We need 500,000 coil formers a year for a plug-in relay, each to hold 7,800 turns of 0.067 mm wire within 14 mm diameter, with copper filling at most 0.7 of the space, and to shield this 24 V coil from 250 V contacts in front of it. In mm from the face it rests on at the rear, x forward along the coil's axis, a 4.5 core passes through and its pole closes the space at x 13.35; two 0.5 connecting pins point down from z -8.1 at x 0.75, y ±6.6, and need a grip 1.7 long. The yoke's top lies at z 8.5, the base's deck at z -12.7, and the cover's walls are 18.2 apart.

Winding space decides this part, so its walls are thin. Two 0.7 mm flanges leave 13.35 - 1.4 = 11.95 mm of length, and a 6 mm tube leaves 4 mm of depth. The copper fills 7,800 x 0.00353 / 47.8 = 0.58, under the limit of 0.7.

I mould it in PA6 V0, which flows into such walls and is tough enough for pressed-in pins. The bore starts at 4.6 mm and widens forward by its draft, so the tube's wall goes from 0.7 to about 0.6 mm.

The front flange is also the shield. It is 17 mm wide and 21 mm high, and ends 0.1 mm from the yoke's top and the deck, so the way from contacts to coil leads round its edge.

The rear flange carries two 1.5 mm square bosses. Their 0.47 mm holes grip the pins with 0.03 mm of press and have 0.5 mm of wall. A groove 0.2 mm deep in this flange leads the wire's start in under the layers.

The model, in build123d:

```python
"""Bobbin. Origin on the coil's axis, 0.6 mm behind the face it rests on, so x here is 0.6 more than in the brief."""

from build123d import *

DRAFT = 0.5
LIGHT_PRESS = 0.03  # of thin metal in a moulding
ON_FLOOR = (Align.CENTER, Align.CENTER, Align.MIN)
BLADE_L = 6.4
POLE_PITCH = 4.4
POLES = [POLE_PITCH * k for k in (-1.5, -0.5, 0.5, 1.5)]
BASE_T = 4.2
DECK = BLADE_L + BASE_T
CORE_Z = 23.3
YOKE_T = 1.5
YOKE_L = 15
YOKE_H = 10
YOKE_WAIST = 12
FOOT_Z = DECK - CORE_Z
CORE_D = 4.5
POLE_T = 1
RESIDUAL_GAP = 0.05
POLE_X = YOKE_L - RESIDUAL_GAP
WEB_T = 0.6
FLANGE_T = 0.7
FLANGE_D = 14.1
FLANGE_W = 17
TUBE_D = 6
WINDING_X = WEB_T + FLANGE_T
WINDING_L = POLE_X - POLE_T - FLANGE_T - WINDING_X
BOSS_W, BOSS_H, BOSS_Z = 1.5, 2.2, -8.1  # for the coil pins
COIL_PIN_D = 0.5
COIL_PIN_GRIP = 1.7
COIL_PIN_X = WEB_T + BOSS_W / 2


def mirrored(half):
    """The corners (u, v, radius) of an outline that is symmetric about u = 0."""
    return half + [(-u, v, r) for u, v, r in reversed(half)]


def outline(corners):
    """A face from its corners (u, v, radius)."""
    with BuildSketch() as face:
        Polygon(*[(u, v) for u, v, _ in corners], align=None)
        for u, v, radius in corners:
            if radius:
                fillet(face.vertices().sort_by_distance((u, v, 0))[0], radius)
    return face.sketch


COIL_PIN_PLACES = [Pos(COIL_PIN_X, y, BOSS_Z) for y in (POLES[0], POLES[-1])]

top, bottom, bar = YOKE_H - YOKE_T - 0.1, FOOT_Z + 0.1, POLES[-1] + BOSS_W / 2
with BuildPart() as bobbin:
    with BuildSketch(Plane.YZ.offset(WEB_T)):  # this flange carries the coil pins
        Circle(FLANGE_D / 2)
        add(outline(mirrored([(bar, BOSS_Z, 0), (bar, BOSS_Z + BOSS_H, 0), (5.5, BOSS_Z + BOSS_H, 0.3), (5.5, 0, 0)])))
    with BuildSketch(Plane.YZ.offset(WINDING_X + WINDING_L)):  # this flange shields the coil from the contacts
        add(outline(mirrored([(7, bottom, 0.5), (FLANGE_W / 2, bottom + 2, 1), (FLANGE_W / 2, 5.6, 2), (YOKE_WAIST / 2, top, 1)])))
    extrude(amount=FLANGE_T)
    with BuildSketch(Plane.YZ.offset(WINDING_X)):
        Circle(TUBE_D / 2)
    extrude(amount=WINDING_L)
    with BuildSketch(Plane.YZ.offset(WEB_T)):
        Circle(CORE_D / 2 + 0.05)
    extrude(amount=POLE_X, taper=-DRAFT, mode=Mode.SUBTRACT)
    with Locations(*COIL_PIN_PLACES):
        Box(BOSS_W, BOSS_W, BOSS_H, align=ON_FLOOR)
        Cylinder((COIL_PIN_D - LIGHT_PRESS) / 2, COIL_PIN_GRIP, align=ON_FLOOR, mode=Mode.SUBTRACT)
    with Locations((WINDING_X, 0, -TUBE_D / 2 - 0.05)):  # groove that leads the wire's start in under the layers
        Box(0.2, FLANGE_D, 1, align=Align.MAX, mode=Mode.SUBTRACT)

result = bobbin.part
```
